When the racing quadcopter lands on its back, this part keeps the antenna and the lit roof off the ground. The case is a 10 g landing, 120 N straight down on its top.

Take y to the rear from the craft's centre and h up from the deck. The pod's roof and side plates end at h = 38. The plates are 7 mm thick, with outer faces 43 mm apart, and run back to y = 84. At (64, 30) an M3 screw enters a spacer from each side. It brings a 6.9 mm flange and a steel sleeve, 5 mm outside and 2.5 mm long.

The antenna, 14 mm thick, leans back on the centre line and reaches about h = 46 near y = 83. In front, the motor shafts end at h = 33, y = -109, and the pod's top begins at y = -35. Whole craft with tall parts must stay under h = 98. We make 300 a year.

Upside down with its front propellers broken, the craft rests on this hoop and the front motor shafts. With the top at h = 75.5, the line between them passes about 11 mm clear of the front edge of the pod's top, and the antenna lies well inside it.

Two legs form a triangle, which straddles the antenna. They lean back by about 30 degrees, but the top at y = 80.5 is still over the feet, which stand on the side plates from y = 56.5 to 82. The 120 N therefore presses the feet down and hardly loads the screws. Even if the feet could spread freely, 60 N on an 18 mm lever would give about 22 MPa at the apex, against a strength of about 45 MPa.

Ears 4 mm thick, with gussets, reach down outside the plates to the screws. Each is counterbored to leave 2.5 mm, the sleeve's length, so the steel takes the clamping force.

PA12 is tough and needs no mould at this volume. The hoop is sintered with its legs lying, so the layers run along them.

The model, in CadQuery:

```python
"""Hoop. Roll-over hoop: two legs that lean back, on gusseted ears outside the pod."""

import cadquery as cq

SLEEVE_D, SLEEVE_H, FLANGE_D = 5, 2.5, 6.9  # steel sleeves take the screws' load past the hoop's ears; ISO 7380-2 flange
POD_IN = 14.5
SIDE_T = 7
POD_H = 38
POD_OUT = POD_IN + SIDE_T
REAR_SPACER = (64, 30)
HOOP_TOP, HOOP_EAR, EAR_R = 75.5, 4, 6
HOOP_SIDE = [(56.5, POD_H), (80.5, HOOP_TOP), (85.5, 70), (73.5, 44.5), (82, 39.5), (82, POD_H)]

(y, h), out = REAR_SPACER, POD_OUT + HOOP_EAR

front = (
    cq.Workplane("XZ")
    .polyline([(0, 66), (POD_IN + 0.3, POD_H), (out, POD_H), (3.3, HOOP_TOP), (0, HOOP_TOP)])
    .close()
    .extrude(-100)
)
leg = cq.Workplane("YZ").polyline(HOOP_SIDE).close().extrude(out).intersect(front)

ear = (
    cq.Workplane("YZ", origin=(POD_OUT, 0, 0))
    .pushPoints([REAR_SPACER])
    .circle(EAR_R)
    .extrude(HOOP_EAR)
)
gusset = (
    cq.Workplane("YZ", origin=(POD_OUT, 0, 0))
    .polyline([HOOP_SIDE[0], (y - 0.98 * EAR_R, h - 0.2 * EAR_R), (y + 0.94 * EAR_R, h - 0.34 * EAR_R), (HOOP_SIDE[3][0], POD_H)])
    .close()
    .extrude(HOOP_EAR)
)

hoop = (
    leg.union(ear.union(gusset))
    .copyWorkplane(cq.Workplane("YZ", origin=(out, 0, 0)))
    .pushPoints([REAR_SPACER])
    .cboreHole(SLEEVE_D + 0.2, FLANGE_D + 0.4, HOOP_EAR - SLEEVE_H, HOOP_EAR)
    .mirror("YZ", union=True)
)

result = hoop
```
